- Joins a vertical plate to a horizontal deck above a robot's tyre, and carries a mud floor below the drive motor. Each wheel has two, so 160 a year.
- Datum: the inside corner where the deck's underside meets the plate.
- The deck reaches 144 mm from the datum. Deck and plate are weldable aluminium.
- The reducer hangs down to 89.5 mm below the deck. The tyre's top is 126 mm below it.
- The floor is a 3 mm sheet, held from below by M4 screws 33 and 123 mm from the plate.
- The pair passes 407 N m from plate to deck when the wheel is pushed sideways.
- Surroundings: wet soil and stones.

Two heights settle the depth. At 95 mm, the floor lies 5.5 mm below the reducer, and its underside stays 28 mm above the tyre.

The rib is 8 mm 6061 plate, which welds to its neighbours and leaves room for a blind M4 thread in the lower edge. The threads are 11 mm deep. The full 144 mm length of the deck is used, and the inner corner is cropped by 10 mm to clear the weld between plate and deck.

A 100 × 55 mm window with 20 mm corners saves about 0.11 kg. Strips of 20 mm remain above and below it. If the two ribs take the whole moment, that section sees 204 N m / 9,700 mm³ = 21 MPa in bending. The moment passes into the deck along 144 mm, so about 204 N m / 144 mm = 1.4 kN of shear crosses the window too. Each strip takes half of it, over half the window's length: 0.7 kN × 50 mm / 533 mm³ = 66 MPa. The sum of 87 MPa stays below the 105 MPa or so at which 6061 yields beside a weld, so the window costs no needed strength.

The outline and window are cut in one pass. Only the two threads need a second operation.

The part in CadQuery (millimetres):

```python
"""Carrier rib. Ties the plate to the deck, and carries the mud floor.

The origin is the inside corner of deck and plate; x runs along the deck, and y down the plate.
"""

import cadquery as cq

CARRIER_OUT = 78
DECK_IN = 66
RIB_T = 8
RIB_H = 95
RIB_TOE = 10
RIB_WINDOW = (100, 55)
RIB_L = CARRIER_OUT + DECK_IN
FLOOR_SCREW_Y = 45
PITCH = {3: 0.5, 4: 0.7, 5: 0.8, 6: 1, 8: 1.25, 10: 1.5, 12: 1.75, 16: 2}
TAP_DRILL = {3: 2.5, 4: 3.3, 5: 4.2, 6: 5, 8: 6.8, 10: 8.5, 12: 10.2}
RUN_OUT = 3  # pitches drilled beyond a blind thread
BOTH = (-1, 1)
FLOOR_SCREW = 4
FLOOR_THREAD = 11

window = (
    cq.Workplane("XY", origin=(RIB_L / 2, RIB_H / 2, 0))
    .rect(*RIB_WINDOW)
    .extrude(RIB_T)
    .edges("|Z")
    .fillet(2 * RIB_TOE)
)

rib = (
    cq.Workplane("XY")
    .polyline([(RIB_TOE, 0), (RIB_L, 0), (RIB_L, RIB_H), (0, RIB_H), (0, RIB_TOE)])
    .close()
    .extrude(RIB_T)
    .cut(window)
)

# blind threads for the floor screws: full diameter to the thread's depth, tap drill beyond
rib = (
    rib.copyWorkplane(cq.Workplane("ZX", origin=(CARRIER_OUT, RIB_H, RIB_T / 2)))
    .pushPoints([(0, way * FLOOR_SCREW_Y) for way in BOTH])
    .cboreHole(
        TAP_DRILL[FLOOR_SCREW],
        FLOOR_SCREW,
        FLOOR_THREAD,
        FLOOR_THREAD + RUN_OUT * PITCH[FLOOR_SCREW],
    )
)

result = rib
```
